A robot's base joint needs a last mechanical stop, in case its controller fails. The pin hangs from a cast ear on the turning part and meets a rib on the fixed base.

- Datum: the ear's underside, 88 mm from the joint's axis.
- Upward, the ear has a 16 mm bore, 40 mm deep. An M6 x 20 screw comes down through its 6 mm floor.
- The rib's top is 39 mm below the datum.
- A polyurethane tube, 22 mm outside and 20 mm long, softens the contact. It sits between 40 and 60 mm down and must not slip off.
- Drive at peak torque, 157 N m: no lasting bend.
- Crash at full speed, about 70 J: the pin may be spoiled, the castings may not.
- Replaceable with hand tools. Ten a year.

The pin should be the weak link, and a tough one. I turn it from S355, which bends where a hardened pin could snap.

Peak torque gives 157 / 0.088 = 1780 N, acting at the buffer's middle, 50 mm below the ear. That is 89 N m on a 16 mm section, or about 220 MPa, safely elastic. Fully yielding, the section carries 16³ / 6 x 355 = 242 N m. A bend of 17° then takes about 70 J, as much as the crash brings.

The shank is 15.97 mm, to slide into the ear for its full 40 mm. The M6 thread is 16 mm deep in the top end, well above the section that bends. At the bottom a head, 18 mm across and 2 mm thick, keeps the buffer on. The pin is blackened.

The model, in CadQuery:

```python
"""Stop pin."""

import cadquery as cq

PITCH = {6: 1}  # ISO 261 coarse
LEAD_IN = 0.4  # chamfer of turned edges
SLIP = 0.03  # play of the shank in the ear's bore

J1_PIN_D = 16
J1_PIN_IN = 40
J1_PIN_OUT = 60

HEAD_D = J1_PIN_D + 2
HEAD_HEIGHT = 2
TAP_D = 6
TAP_DEPTH = 16

head = (
    cq.Workplane("XY", origin=(0, 0, -J1_PIN_OUT - HEAD_HEIGHT))
    .circle(HEAD_D / 2)
    .extrude(HEAD_HEIGHT)
    .edges("%CIRCLE")
    .chamfer(LEAD_IN)
)

shank = (
    cq.Workplane("XY", origin=(0, 0, -J1_PIN_OUT))
    .circle((J1_PIN_D - SLIP) / 2)
    .extrude(J1_PIN_OUT + J1_PIN_IN)
    .faces(">Z")
    .edges()
    .chamfer(LEAD_IN)
)

# A thread stands at its major diameter, over a core hole that goes three pitches deeper.
thread = cq.Workplane("XY", origin=(0, 0, J1_PIN_IN)).circle(TAP_D / 2).extrude(-TAP_DEPTH)
core = (
    cq.Workplane("XY", origin=(0, 0, J1_PIN_IN))
    .circle((TAP_D - PITCH[TAP_D]) / 2)
    .extrude(-(TAP_DEPTH + 3 * PITCH[TAP_D]))
)

result = head.union(shank).cut(thread).cut(core)
```
